This upright is the middle hinge of a scaffold's folding side: one gate's two rails are fixed to it, and the other gate's sleeve turns round it. Heights are from the floor: the rails, 40 mm high, are centred at 748 and 1,405 mm, and the sleeve, with a bore of 46 mm, reaches from 780 to 1,373 mm. An 8 mm locking pin passes through sleeve and post at 1,288 mm, level and square to the rails; the gates push or pull on the post with up to 750 N along the scaffold, hands and dust reach it, and 100 are made a year.

The sleeve's 46 mm bore calls for a 45 mm tube, which turns with 0.5 mm of clearance all round. With a 2 mm wall in 6061-T6 it is strong enough even if the sleeve bore on it only at mid-height: 750 × 657 / 4 = 123 Nm, or 44 MPa.

The post runs from 724 to 1,429 mm. It stands 4 mm past the outer face of each rail, which leaves a ledge for the weld.

One cross hole of 8.5 mm at 1,288 mm lets the 8 mm pin slide in by hand. It lies across the direction of the push, so it takes metal from where bending is least. Both ends are chamfered 0.5 mm, because the sleeve is threaded over one of them and hands meet both.

CAD program (FreeCAD, mm):

```python
"""Gate post."""

import FreeCAD as App
import Part
from FreeCAD import Vector

TUBE, TUBE_WALL = 50, 2                  # scaffold tube
SPIGOT = 45
PIN_HOLE = 8.5
POST_LOW, POST_TOP, GATE_PIN_Z = 724, 1429, 1288
LEAD_IN = 0.5
X = Vector(1, 0, 0)


def tube(d, z0, z1, wall=TUBE_WALL):
    base = Vector(0, 0, z0)
    outer = Part.makeCylinder(d / 2, z1 - z0, base)
    return outer.cut(Part.makeCylinder(d / 2 - wall, z1 - z0, base))


post = tube(SPIGOT, POST_LOW, POST_TOP)
post = post.makeChamfer(LEAD_IN, [e for e in post.Edges if isinstance(e.Curve, Part.Circle)])
post = post.cut(Part.makeCylinder(PIN_HOLE / 2, 2 * TUBE, Vector(-TUBE, 0, GATE_PIN_Z), X))

result = post
Part.show(result)
```
